A drive tray is levered into a server bay, and out again, by this handle, which turns on a vertical 2 mm pin. All positions are in mm from the pin's axis and the tray's underside. The housing leaves 2.1 to 14.1 up for the hub; its side is 4.5 right and its front 4.5 ahead. The cage's wall is 4.7 right. Its slot starts 1.0 ahead, is 7 long, runs from 3 to 9.5 up and has 3.5 of depth; its front edge is 6.4 ahead. A latch with its edge 48.2 left, free to move 2.2, holds a face 1.0 ahead. A torsion spring, 3.75 across and as high, sits round the pin; its lower leg, 10.1 up and 1.6 ahead, reaches 6 left and pushes the handle open, and its upper leg, 13.3 up, runs rearward to the housing. The handle swings 60 degrees, must then lie inside the housing's side at the slot, and draws the tray in from 4 mm out. It sees a 30 N shove at its end with the drive jammed. Cooling air passes through it. V-0; 200,000 a year.

The nose that enters the slot decides the material. 30 N at 48 mm gives 212 N near the nose's tip, 6.8 mm from the axis. At a root section 4.4 x 4.6 mm, 2.9 mm further in, that is about 40 MPa, so I mould the handle in PBT-GF30 V0, good for about 125 MPa. The nose is 3 mm thick at its tip, with a 1 mm front corner, and runs into the lobe through a 2 mm radius. The corners between cam and hub stay sharp and need a test.

At the far end a tongue reaches 1.6 mm behind the latch. Its 30 degree ramp runs right up to the square holding face, so the handle cannot rest half latched. A heel beside the pivot swings against the cage's front edge and backs the tray out.

Two windows 8 mm high pass the air. The hub has a pocket of 2.1 mm radius for the spring, and the neck is cored to keep its walls even.

The model, in CadQuery:

```python
"""Handle. x runs rearward from the back of the housing, here called the bezel, y to the left from the tray's middle,
z up from the tray's underside. The pin's axis stands at PIVOT, x -8.3 and y -32.1."""

from math import cos, radians, sin, tan
import cadquery as cq

HEIGHT = 16.2
MID = HEIGHT / 2
DRAFT = 0.6
PLAY = 0.2
EDGE_R = 0.4
BEZEL_HALF, BEZEL_FRONT, WALL = 36.6, -12.8, 2.1
CHEEK_R = 4.5
PIVOT = (BEZEL_FRONT + CHEEK_R, CHEEK_R - BEZEL_HALF)
SIDE_STEP_Z = 11.8
BOSS_X = -6.4
PIN_D = 2
TORSION_WIRE = 0.55
TORSION_R = 1.6
TORSION_OUT = TORSION_R + TORSION_WIRE / 2
FACE_X, POST_X = -14.7, -13.5
FACE_HALF, INNER_HALF = MID - PLAY, MID - WALL - 0.25
BEVEL_Z, WINDOW_Z = 2.9, (4.8, 12.8)
SEAM_Y = 16
CLEAR_X = -20  # ahead of everything
HANDLE_WINDOWS_Y = [(-9.6, 14), (-22.4, -11.6)]
PAD = [(FACE_X, -22.7), (-18.2, -34.4)]
PAD_RIM, PAD_DEPTH = 0.8, 0.4
HEEL = [(-17.3, -35.2), (-16.2, -33.9), (-14.6, -33.9)]
OVERTRAVEL = 0.35  # of the tip past the latch, before it meets the bezel
HANDLE_BACK_X = BEZEL_FRONT - OVERTRAVEL
SCOOP = [(-14.2, -30.8), (HANDLE_BACK_X, -28)]
HUB_R, HUB_TAIL_X = 3.6, -5.8
POCKET_R, POCKET_Z, LEG_SLOT_W, LEG_ROOM = 2.1, 9.7, 1.1, (-8.7, -31)
NECK = [(POST_X, -28), (FACE_X, -30), (-15.7, -33.7), (PIVOT[0], -33.7)]  # from frame to hub
FRAME_X, FRAME_TAPER_Y = BOSS_X - 0.4, -10
CORE_WEB, CORE_END_Y = 1.6, -24.4
CORE_OUT = [(-14.2, -32.6), (-12.4, -32.6), (-11.6, -27), (-11.6, CORE_END_Y), (-12.7, CORE_END_Y), (-12.7, -28), (-13.9, -30.8)]
CAM_Z = (3.8, 8.4)
LOBE_R, LOBE_ANGLE = CHEEK_R - 0.1, 75  # the lobe stays inside the bezel's side as it turns
NOSE_X, NOSE_Y, NOSE_T, NOSE_TIP_R = PIVOT[0] - 1, -39.5, 3, 1  # long enough to find the cage's slot from 5 mm out
NOSE_ROOT_Y, NOSE_ROOT_R = -35.5, 2  # the lobe runs in to the nose's round root, which ends at the cage's wall
NOSE_FLANK, NOSE_BACK = [(NOSE_X + NOSE_T, NOSE_Y), (PIVOT[0] + HUB_R, -35.4)], (-4.8, PIVOT[1])
CATCH_X, CATCH_BITE, TONGUE_HALF = -9.3, 1.6, 2.8
TONGUE_R, RAMP_RISE, RAMP_ANGLE = 0.15, 1.9, 30
TONGUE_X = CATCH_X + RAMP_RISE / tan(radians(RAMP_ANGLE))


def span(plane, u, v):
    """A rectangle from u[0] to u[1] and from v[0] to v[1]."""
    return plane.center(sum(u) / 2, sum(v) / 2).rect(abs(u[1] - u[0]), abs(v[1] - v[0]))


def level(z):
    """Sketch in (x, y) at z; extrudes upward."""
    return cq.Workplane("XY", origin=(0, 0, z))


def side_plane(y):
    """Sketch in (x, z) at y; extrudes toward -y."""
    return cq.Workplane("XZ", origin=(0, y, 0))


def front_plane(x):
    """Sketch in (y, z) at x; extrudes toward +x."""
    return cq.Workplane("YZ", origin=(x, 0, 0))


def about_pivot(x, y, angle):
    """Where the point x, y from the pivot lies once it is turned by angle."""
    turn = radians(angle)
    return PIVOT[0] + x * cos(turn) - y * sin(turn), PIVOT[1] + x * sin(turn) + y * cos(turn)


def rounded(profile, corner, radius):
    """The profile with its vertex nearest to corner rounded."""
    face = cq.Face.makeFromWires(profile.val())
    vertices = cq.Workplane(obj=face).vertices(cq.selectors.NearestToPointSelector((*corner, 0))).vals()
    return profile.newObject([face.fillet2D(radius, vertices).outerWire()])


def drafted(profile, amount, taper=DRAFT, both=False):
    """The profile extruded with sharp corners, its sides leaning in by taper."""
    near = profile.val()
    far = near.offset2D(-abs(amount) * tan(radians(taper)), "intersection")[0]
    far = far.translate(profile.plane.zDir.multiply(amount))
    body = cq.Workplane(obj=cq.Solid.makeLoft([near, far]))
    return body.union(drafted(profile, -amount, taper)) if both else body


def front_openings(recess_y, windows_y, back_x):
    """What a slide forms from the front: the recess over the bevelled lower strip, and the windows."""
    cut = (
        side_plane(recess_y[1])
        .polyline([(CLEAR_X, BEVEL_Z), (FACE_X, BEVEL_Z), (POST_X, WINDOW_Z[0]), (POST_X, WINDOW_Z[1]), (CLEAR_X, WINDOW_Z[1])])
        .close()
        .extrude(recess_y[1] - recess_y[0])
    )
    for y in windows_y:
        cut = cut.union(drafted(span(front_plane(POST_X), y, WINDOW_Z), back_x - POST_X))
    return cut


def handle_openings():
    """The handle's windows and the label recess in its pad."""
    (x0, y0), (x1, y1) = PAD
    floor = [(x0 + (x1 - x0) * (y - y0) / (y1 - y0) + PAD_DEPTH, y) for y in (y0 - PAD_RIM, y1 + PAD_RIM)]
    half = FACE_HALF - PAD_RIM
    label = level(MID - half).polyline([*floor, *[(CLEAR_X, y) for x, y in floor[::-1]]]).close().extrude(2 * half)
    return front_openings((HANDLE_WINDOWS_Y[1][0], SEAM_Y + 1), HANDLE_WINDOWS_Y, TONGUE_X + 1).union(label)


tip = SEAM_Y - PLAY / 2

# front plate and pad; the pad's heel pushes on the cage to unplug the drive
plate = (
    level(MID)
    .polyline([SCOOP[1], (HANDLE_BACK_X, tip), (FACE_X, tip), *PAD, *HEEL])
    .threePointArc(*SCOOP)
    .close()
)
handle = drafted(rounded(plate, PAD[1], EDGE_R), FACE_HALF, both=True)

# frame and hub, which lie inside the bezel
frame = (
    level(MID)
    .polyline([(POST_X, tip), *NECK, (FRAME_X, PIVOT[1]), (FRAME_X, FRAME_TAPER_Y), (CATCH_X + PLAY, tip)])
    .close()
)
handle = handle.union(drafted(frame, INNER_HALF, both=True))
hub = (
    level(MID)
    .moveTo(PIVOT[0] + HUB_R, PIVOT[1])
    .threePointArc(about_pivot(HUB_R, 0, 135), (PIVOT[0], PIVOT[1] - HUB_R))
    .lineTo(HUB_TAIL_X, PIVOT[1] - HUB_R)
    .close()
)
handle = handle.union(drafted(hub, INNER_HALF, both=True))

# cam: its nose stands in the cage's slot and draws the tray home
cam = (
    level(CAM_Z[1])
    .moveTo(*about_pivot(0, -LOBE_R, -LOBE_ANGLE))
    .radiusArc((NOSE_X, NOSE_ROOT_Y), -LOBE_R)
    .polyline([(NOSE_X, NOSE_Y), *NOSE_FLANK, NOSE_BACK, PIVOT], includeCurrent=True)
    .close()
)
for corner, radius in (((NOSE_X, NOSE_ROOT_Y), NOSE_ROOT_R), ((NOSE_X, NOSE_Y), NOSE_TIP_R), (NOSE_FLANK[0], EDGE_R)):
    cam = rounded(cam, corner, radius)
handle = handle.union(drafted(cam, CAM_Z[0] - CAM_Z[1]))

# tongue: a square face for the latch to hold, and a ramp that runs right up to it
reach, root = tip + PLAY + CATCH_BITE, HANDLE_WINDOWS_Y[0][1] + PLAY
tongue = (
    level(MID - TONGUE_HALF)
    .polyline([(CATCH_X, root), (CATCH_X, reach), (TONGUE_X, reach - RAMP_RISE), (TONGUE_X, root)])
    .close()
    .extrude(2 * TONGUE_HALF)
    .edges("|Z and >Y")
    .fillet(TONGUE_R)
)
handle = handle.union(tongue).cut(handle_openings())

# room for the spring: a pocket for its coil, a slot for its lower leg and a step for the upper one
slot_x = (PIVOT[0] - TORSION_OUT, PIVOT[0] - TORSION_OUT + LEG_SLOT_W)
pocket = (
    level(POCKET_Z)
    .center(*PIVOT)
    .circle(POCKET_R)
    .workplane(offset=HEIGHT)
    .circle(POCKET_R + HEIGHT * tan(radians(DRAFT)))
    .loft()
)
handle = (
    handle
    .cut(span(level(SIDE_STEP_Z), (LEG_ROOM[0], 0), (-BEZEL_HALF, LEG_ROOM[1])).extrude(HEIGHT))
    .cut(pocket)
    .cut(drafted(span(level(POCKET_Z), slot_x, (PIVOT[1], CORE_END_Y)), HEIGHT, -DRAFT))
    .cut(drafted(span(level(MID - CORE_WEB / 2), slot_x, (PIVOT[1] + HUB_R, CORE_END_Y)), -MID, -DRAFT))
)

# the neck is cored from above and below
for way in (1, -1):
    core = level(MID + way * CORE_WEB / 2).polyline(CORE_OUT).close()
    handle = handle.cut(drafted(core, way * MID, -DRAFT))

handle = handle.cut(level(0).center(*PIVOT).circle((PIN_D + PLAY) / 2).extrude(HEIGHT))

result = handle
```
